Please design the rounded hollow body behind a pod's backrest. Datum: the middle of its lower front edge, y rearward, z up.

- It sits on a body 670 mm wide whose tail is at y 137.
- Its front leans back 6 degrees and lies against a 2 mm panel. M5 screws at x ±130, 50 and 220 mm up the lean, go through both into 25 mm round posts. These rise inside to z 259, with their axes 16.6 mm behind the front. M4 screws hold the panel's rim at x ±254, 150 up.
- A 35 mm mast passes right through at x −243, y 67.
- A housing on its back needs four M4 threads at x ±68, z 111 and 191, and a way down for two leads of up to 5 mm.
- Cushion screws at x ±35, 200 up, are turned from behind, under that housing.

The rider's 560 N goes into the posts. 60 a year.

The body is closed at the front, back and floor, and curved everywhere else. Vacuum forming would need two halves and a visible seam. Rotational moulding in HDPE makes it in one piece, and its simple mould suits 60 a year.

The wall is 4 mm. The posts take the rider's push, and the front wall is only clamped between panel and posts. The crown rises to z 333, so it covers the posts' ends.

The floor has two 26 mm holes for the posts. The mast passes through 37 mm holes in crown and floor, with 1 mm to spare all round. Screw threads would strip in soft HDPE, so the M4 screws go into rivet nuts in 6.1 mm holes.

Two 13 mm holes through front and back let a key reach the cushion's upper screws. One 20 mm hole in the back and one in the floor pass the leads. The rear housing hides the openings behind it.

The model, in build123d:

```python
"""Back shell. The brief's datum lies at x 0, y 1098 (BACK_Y), z 919 (SHOULDER) here; the axes point the same ways."""

import functools
import math
from build123d import *

LEFT = (1, 0, 0)
REAR = (0, 1, 0)
FRONT = (0, -1, 0)
UP = (0, 0, 1)
DOWN = (0, 0, -1)
SIDES = (1, -1)  # left, right
HALF = 335
TAIL = 1235
FLOOR = 170
TAIL_R = 82
SKIN = 3
PANEL = 2
ROTO_WALL = 4
BULKHEAD = 824
BAY_TOP = 605
FLANK_FRONT = 598
SHOULDER = 919
CORNER_Y = TAIL - TAIL_R
WALL_IN = 295
SHIELD_LOW = 245
SILL = 662
SHIELD_EDGE = ((84, SHIELD_LOW), (84, 420), (118, 600), (118, SILL))
SHIELD_BACK = SHIELD_EDGE[0][0]
SILL_BACK = SHIELD_EDGE[-1][0]
BACK_Y = 1098
BACK_LEAN = 6
BACK_POST_X = 130
ARCH = ((1, 0), (0.962, 0.19), (0.908, 0.375), (0.835, 0.58), (0.757, 0.745), (0.69, 0.84), (0.575, 0.915), (0.37, 0.975), (0, 1))
SHELL_RIBS = (  # half width and y at the shoulder; how far behind the leaning front, and z, at the crown
    (321, BACK_Y, 0, 1238), (328, 1100, 2, 1245), (333, 1105, 7, 1250), (335, 1113, 14, 1252), (335, 1132, 26, 1250), (335, CORNER_Y, 39, 1241),
    (332, 1174, 54, 1222), (324, 1194, 72, 1190), (311, 1211, 92, 1145), (294, 1224, 110, 1092), (274, 1232, 123, 1038), (253, TAIL, 130, 985))
POD_BOSS = 8
COLUMN_END = 640
SCREEN_STUB, SCREEN_STUB_TOP = 35, 1000
MAST_AT = (-243, 1165)
MAST_D = 35
CLAMP_Z = (670, 870)
CLAMP_H = 15
CLAMP_ARM = 15
WIDE = 50
TUBE = 25
WALL_RAIL_Z = BAY_TOP + PANEL - TUBE / 2
RIVET_NUT_HOLE = {4: 6.1, 5: 7.1}
BASE_TOP, RAIL_X, POST_X, REAR_POST_X = FLOOR - SKIN, 314, HALF - SKIN - WIDE / 2, 300
FRONT_Y, CASTOR_Y, MID_Y = SHIELD_BACK - PANEL + WIDE / 2, 505, BULKHEAD + PANEL
POST_Y = MID_Y + TUBE / 2
REAR_Y = CORNER_Y + TUBE / 2
SEAT_Z = BAY_TOP + PANEL + TUBE / 2
TRAY_RAIL_Z = 412.5
REAR_BEARER_Y = 1065
SEAT_ARM_Y = (FLANK_FRONT + MID_Y) / 2
SHIELD_POST_X = 230
SHIELD_POST_Y = SHIELD_BACK - PANEL - TUBE / 2
SHIELD_POST_IN = SHIELD_POST_X - WIDE / 2
CORNER_TAB = 4
SHIELD_BAR_Z = SILL - SKIN - TUBE / 2
INNER_X = POST_X - WIDE / 2
SEAT_DECK = SEAT_Z + TUBE / 2
ARM_RAIL_Y = FLANK_FRONT + 1
STRAP_X = 100
MOUNT_H = 15
MOUNT_Y = (895, 1113)
TRAY_TOP = TRAY_RAIL_Z + TUBE / 2 + MOUNT_H + PANEL
SEAT_UNDER = SEAT_Z - TUBE / 2
DRIP_T = 1.7
BACK = Plane((0, BACK_Y, SHOULDER), LEFT, Vector(FRONT).rotate(Axis.X, -BACK_LEAN))  # the backrest's front: y up its lean, z forward
POST_DEPTH = ROTO_WALL + TUBE / 2 + 0.1  # a round post's axis behind the wall that is screwed to it


def seats(points, way):
    """Places for screws and sensors: z points out along way."""
    return [Plane(origin=p, z_dir=way).location for p in points]


def sunk(places, depth, turned=False):
    return [p * Pos(0, 0, -depth) * Rot(180 * turned, 0, 0) for p in places]


RAIL_SCREW_Y = (150, 350, 550)
DECK_SCREWS = seats([(RAIL_X, y, FLOOR) for y in RAIL_SCREW_Y] + [(s * 150, y, FLOOR) for y in (FRONT_Y, CASTOR_Y) for s in SIDES], UP)
WALL_FOOT_SCREWS = seats([(-RAIL_X, y, FLOOR + PANEL) for y in RAIL_SCREW_Y], UP)
LINER_SCREWS = seats([(-WALL_IN, y, WALL_RAIL_Z) for y in (190, 460, 730)], LEFT)
NOSE_SCREWS = seats([(x, SHIELD_POST_Y, FLOOR + 0.2) for x in (-175, -35, 35, 175)], UP)
CORNER_SCREWS = {s: seats([(s * (SHIELD_POST_IN - CORNER_TAB), SHIELD_POST_Y, z) for z in (184, 202)], (-s, 0, 0)) for s in SIDES}
SHIELD_PANEL_SCREWS = seats([(s * x, y, z) for s in SIDES for x, y, z in ((SHIELD_POST_X, SHIELD_BACK, 260), (SHIELD_POST_X, SHIELD_BACK, 390),
    (200, SILL_BACK, SHIELD_BAR_Z))], REAR)
COLUMN_SCREWS = seats([(-POST_X, COLUMN_END, SCREEN_STUB_TOP - 25)], REAR)
PAN_SCREWS = {s: seats([(s * (INNER_X + 7), SEAT_ARM_Y + dy, BAY_TOP) for dy in (-45, 45)], DOWN) for s in SIDES}
DRIP_SCREWS = {s: seats([(s * POST_X, y, SEAT_UNDER - DRIP_T) for y in (935, 1060)], DOWN) for s in SIDES}
GUSSET_SCREWS = seats([(s * POST_X, BULKHEAD - 6, 568) for s in SIDES], FRONT)
JAMB_SCREWS = {s: seats([(s * POST_X, BULKHEAD, z) for z in (214, 370, 520)], FRONT) for s in SIDES}
BACK_SCREWS = [BACK.location * Pos(s * BACK_POST_X, up, PANEL) for s in SIDES for up in (50, 220)]
RIM_SCREWS = [BACK.location * Pos(s * 254, 150, PANEL) for s in SIDES]
BACK_FOOT_SCREWS = seats([(s * 150, REAR_BEARER_Y + 17, SEAT_DECK + PANEL) for s in SIDES], UP)
CUSHION_SCREWS = [BACK.location * Pos(s * x, up, 0) * Rot(180, 0, 0) for x, up in ((170, -160), (170, -85), (35, 200)) for s in SIDES]
CLAMP_SCREWS = seats([(-REAR_POST_X + dx, CORNER_Y + TUBE + CLAMP_ARM, z + CLAMP_H / 2) for z in CLAMP_Z for dx in (-12, 12)], REAR)
BATTERY_SCREWS = seats([(s * STRAP_X, y, BASE_TOP + 2 * PANEL) for s in SIDES for y in (POST_Y + 1.5, REAR_Y - 1.5)], UP)
MOUNTS = seats([(s * POST_X, y, TRAY_TOP - PANEL) for s in SIDES for y in MOUNT_Y], UP)
CUT = Mode.SUBTRACT


def both_halves(points):
    """An outline from its half at +u, given from the bottom to the top."""
    return [*points, *((-p[0], *p[1:]) for p in points[::-1] if p[0])]


def bore(places, d, depth, start=-0.5, mode=CUT):
    """A round hole under each place, from start down to depth."""
    add([Solid.make_cylinder(d / 2, depth - start, Plane(p * Pos(0, 0, -depth))) for p in places], mode=mode)


def degrees_tan(angle):
    return math.tan(math.radians(angle))


def arch_wire(points):
    return Wire([Edge.make_spline(points, parameters=list(range(len(points)))), Edge.make_line(points[-1], points[0])])


def shell_ribs():
    """Arches from shoulder to shoulder, one behind the other."""
    ribs = []
    for half, y, behind, z in SHELL_RIBS:
        crown = BACK_Y + (z - SHOULDER) * degrees_tan(BACK_LEAN) + behind
        ribs.append([Vector(u * half, y + v * (crown - y), SHOULDER + v * (z - SHOULDER)) for u, v in both_halves(ARCH)])
    return ribs


@functools.cache
def shell_body(wall=0):
    ribs = shell_ribs()
    if wall:
        skin = max(shell_body().faces(), key=lambda f: f.area)
        back = (ribs[-1][0] - ribs[-1][-1]).cross(ribs[-1][len(ARCH) - 1] - ribs[-1][0]).normalized()
        inward = lambda v, out: -(out + BACK.z_dir) / (1 + out.dot(BACK.z_dir)) if v == 0 else back if v == 24 else -out
        ribs = [[skin.position_at(u / 24, v / 24) + wall * inward(v, skin.normal_at(u / 24, v / 24)) for u in range(25)] for v in range(25)]
    with BuildPart() as p:
        add(Solid.make_loft([arch_wire(rib) for rib in ribs]))
        if wall > 0:
            split(bisect_by=Plane.XY.offset(SHOULDER + wall))
            fillet(p.edges().filter_by_position(Axis.Z, SHOULDER, SHOULDER + wall + 1), 2.5)
    return p.part


def on_shell(x, z):
    """The place on the shell's rear face at x and z, square to it."""
    point, normal = max(shell_body().find_intersection_points(Axis((x, 0, z), REAR)), key=lambda hit: hit[0].Y)
    return seats([point], normal)[0]


BACK_POST_HOLES = [BACK.location * Pos(s * BACK_POST_X, 0, -POST_DEPTH - 0.45) * Rot(-90, 0, 0) for s in SIDES]
POD_SCREWS = sunk([on_shell(s * 68, z) for s in SIDES for z in (1030, 1110)], -POD_BOSS)
SHELL_WAYS = seats([(0, 1190, SHOULDER)], DOWN) + seats([(0, round(on_shell(0, 1060).position.Y), 1060)], REAR)
RIVET_NUTS = {  # thread: the pieces whose walls are too thin to tap, and the places on them
    4: {"Side rail-1": sunk(DECK_SCREWS[:3], SKIN), "Side rail-2": sunk(WALL_FOOT_SCREWS, PANEL + SKIN), "Front member-1": sunk(DECK_SCREWS[3:5], SKIN),
        "Castor member-1": sunk(DECK_SCREWS[5:], SKIN), **{f"Shield post-{k + 1}": sunk(CORNER_SCREWS[s], CORNER_TAB) for k, s in enumerate(SIDES)},
        **{f"Front post-{k + 1}": sunk(JAMB_SCREWS[s] + sunk([GUSSET_SCREWS[k]], 6), PANEL) for k, s in enumerate(SIDES)},
        **{f"Seat arm-{k + 1}": sunk(PAN_SCREWS[s], PANEL) for k, s in enumerate(SIDES)}, "Back shell-1": sunk(RIM_SCREWS, PANEL) + sunk(POD_SCREWS, POD_BOSS)},
    5: {"Nose bearer-1": sunk(NOSE_SCREWS, SKIN + 0.2), "Middle member-1": sunk(BATTERY_SCREWS[::2], 2 * PANEL),
        "Rear member-1": sunk(BATTERY_SCREWS[1::2], 2 * PANEL),
        "Shield post-1": sunk(SHIELD_PANEL_SCREWS[:2], PANEL), "Shield post-2": sunk(SHIELD_PANEL_SCREWS[3:5], PANEL),
        "Shield bar-1": sunk(SHIELD_PANEL_SCREWS[2::3], PANEL), "Screen stub-1": sunk(COLUMN_SCREWS, COLUMN_END - ARM_RAIL_Y - SCREEN_STUB),
        "Rear post-2": sunk(CLAMP_SCREWS, CLAMP_ARM), "Tray rail-1": sunk(MOUNTS[:2], MOUNT_H), "Tray rail-2": sunk(MOUNTS[2:], MOUNT_H),
        "Rear bearer-1": sunk(BACK_FOOT_SCREWS, PANEL), "Wall rail-1": sunk(LINER_SCREWS, PANEL),
        **{f"Seat rail-{k + 1}": sunk(DRIP_SCREWS[s], DRIP_T) for k, s in enumerate(SIDES)}}}


def rivet_nut_holes(copy):
    for d, hosts in RIVET_NUTS.items():
        if copy in hosts:
            bore(hosts[copy], RIVET_NUT_HOLE[d], 6)


with BuildPart() as p:
    add(shell_body())
    add(shell_body(ROTO_WALL), mode=CUT)
    bore(BACK_POST_HOLES, TUBE + 1, 10, -10)
    bore([Pos(*MAST_AT, 1260)], MAST_D + 2, 350)
    bore(BACK_SCREWS, 5.5, 8)
    rivet_nut_holes("Back shell-1")
    bore(CUSHION_SCREWS[4:], 13, 1, -130)  # for the upper cushion screws and their key; the rear housing hides them
    bore(SHELL_WAYS, 20, 12, -6)  # cable ways

result = p.part
```
